Inside a drone's camera mount, one motor rolls the camera and a second tilts it. This part joins the two. Origin: the middle of the roll motor's front face; x to the right, y forward along the roll axis.
- Roll motor: four M2.5 threads in that face, 6 mm from the axis, above, below and to each side.
- Tilt motor: its base lies at x −40 and faces right, with its axis at y 68. It has M2.5 threads 8 mm fore and aft and 9.5 mm above and below. A collar, 6.5 mm across, sticks out 7 mm behind the base.
- The tilt motor weighs 38 g and carries up to 0.1 kg. Landings reach 3 g, at any roll angle up to 80 degrees.
- The assembly must be adjustable by 2.5 mm each way across the roll axis, for balance.
- Three thin leads pass from behind the part to the tilt motor, the camera and its motion sensor.
- The camera sweeps 46 mm round the tilt axis, right of x −16.
- 10 a year.

Two flat motor faces at right angles suggest one strip with one bend. I laser-cut it from 2.5 mm 5052-H32, which takes the 3 mm inside radius without cracking, and it needs no joint that could work loose.

The worst case is a landing with the camera rolled on its side, when the load bends the strip the thin way: 0.138 × 9.81 × 3 = 4.1 N at 68 mm, or 0.28 N m. A 26 mm wide strip sees about 10 MPa and gives by roughly 0.4 mm, bend and both legs together, which is stiff enough for the motor to control.

Both ends are rounded about their motor's axis. The roll end has four slots, 2.9 mm wide with 5 mm of travel, so the whole arm slides across until it balances. The tilt end has plain 2.9 mm holes and an 8 mm eye for the collar. A 22 × 9 mm slot halfway along the forward leg lets the leads through, well clear of the camera's sweep.

The model, in build123d:

```python
"""Roll arm. From the middle of the roll motor's face: x to starboard, y forward."""

from build123d import *

M25_CLEAR = 2.9
ROLL_Y = 234
TILT_Y = 326
TILT_X = -40
SHAFT_EYE_D = 8
PANCAKE_H = 24
PANCAKE_FOOT = [(-8, 0), (8, 0), (0, -9.5), (0, 9.5)]  # 16 x 19 motor pattern
PANCAKE_FACE = [(-6, 0), (6, 0), (0, -6), (0, 6)]
ROLL_ARM_T, ROLL_ARM_W, ROLL_ARM_BEND, ROLL_ARM_SLOT = 2.5, 26, 3, (22, 9)
BALANCE_TRAVEL = 5  # the arm slides across on its slots, 2.5 each way, until it balances about the roll axis
ROLL_ARM_Y = TILT_Y - ROLL_Y - PANCAKE_H  # the tilt axis from the roll motor's face

t, r, w = ROLL_ARM_T, ROLL_ARM_BEND, ROLL_ARM_W
with BuildPart() as arm:
    with BuildSketch() as section:
        Polygon((0, 0), (0, t), (TILT_X, t), (TILT_X, ROLL_ARM_Y), (TILT_X - t, ROLL_ARM_Y), (TILT_X - t, 0), align=None)
        fillet(section.vertices().sort_by_distance((TILT_X, t))[0], r)
        fillet(section.vertices().sort_by_distance((TILT_X - t, 0))[0], r + t)
    extrude(amount=w / 2, both=True)
    roll_face, tilt_face = Plane((0, 0, 0), (1, 0, 0), (0, 1, 0)), Plane((TILT_X - t, ROLL_ARM_Y, 0), (0, 1, 0), (1, 0, 0))
    with BuildSketch(roll_face, tilt_face):
        Circle(w / 2)
    extrude(amount=t)
    with BuildSketch(roll_face):
        with Locations(*PANCAKE_FACE):
            SlotCenterToCenter(BALANCE_TRAVEL, M25_CLEAR)
    extrude(amount=t, mode=Mode.SUBTRACT)
    with BuildSketch(tilt_face):
        Circle(SHAFT_EYE_D / 2)
        with Locations(*PANCAKE_FOOT):
            Circle(M25_CLEAR / 2)
        with Locations((-ROLL_ARM_Y / 2, 0)):
            SlotOverall(*ROLL_ARM_SLOT)
    extrude(amount=t, mode=Mode.SUBTRACT)

result = arm.part
```
